- Two of these carry a lift-off cabinet door of 2.4 kg on a frame rail, so about 12 N each.
- Datum: the rail's upper outer edge.
- Rail: square tube, 40 mm wide and high, corners rounded to 4 mm.
- Door: 1.5 mm steel sheet. Its inner face is in line with the rail's outer face, and its lower edge is 40 mm below the datum.
- To come off, the door first tilts outward 3 degrees about its lower edge, then rises. The part must allow both, and must stop the door's foot from being pulled straight out.
- A 16 mm levelling stem can rise through the rail, 65 mm from the middle of the front part.
- Indoors, painted with the door. 40 a year.

The load is tiny; the movement sets the shape. A strip of 1.5 mm DC01 is bent twice into a step. One leg, 25 mm high, lies against the door for spot welds, which suit two sheets of equal thickness. The middle lies across the top of the rail. The last leg hangs 10 mm down behind it and keeps the door's foot in.

That tongue stands 4 mm clear of the rail's inner face. Tilting by 3 degrees about an edge 40 mm lower moves the hook out by 40 x tan 3° = 2.1 mm, so the door can lean before the tongue touches.

At 100 mm wide the hook keeps the door from rocking on the rail, and its edge stays 65 - 50 - 8 = 7 mm from the levelling stem. Laser cutting and two bends need no tooling for 40 a year.

The part in CadQuery (millimetres):

```python
"""Door hook. The origin is at one end of the hook, 10 below the rail's upper outer edge; x runs into the cabinet, y along the rail and z up."""

import cadquery as cq

SHEET = 1.5
TUBE = 40
DOOR_HOOK = (TUBE + SHEET + 4, 100, 10 + 25)
BEND_Z = 10

x1, width, z1 = DOOR_HOOK

# Sheet bent along a path that runs on the outside of its first bend.
path = [(0, z1), (0, BEND_Z), (x1 - SHEET, BEND_Z), (x1 - SHEET, 0)]
inner = [(SHEET, z1), (SHEET, BEND_Z + SHEET), (x1, BEND_Z + SHEET), (x1, 0)]
hook = cq.Workplane("XZ").polyline(path + inner[::-1]).close().extrude(-width)

for (x, z), r in [
    (path[1], 2 * SHEET),
    (inner[1], SHEET),
    (path[2], SHEET),
    (inner[2], 2 * SHEET),
]:
    hook = hook.edges(cq.selectors.NearestToPointSelector((x, width / 2, z))).fillet(r)

result = hook
```
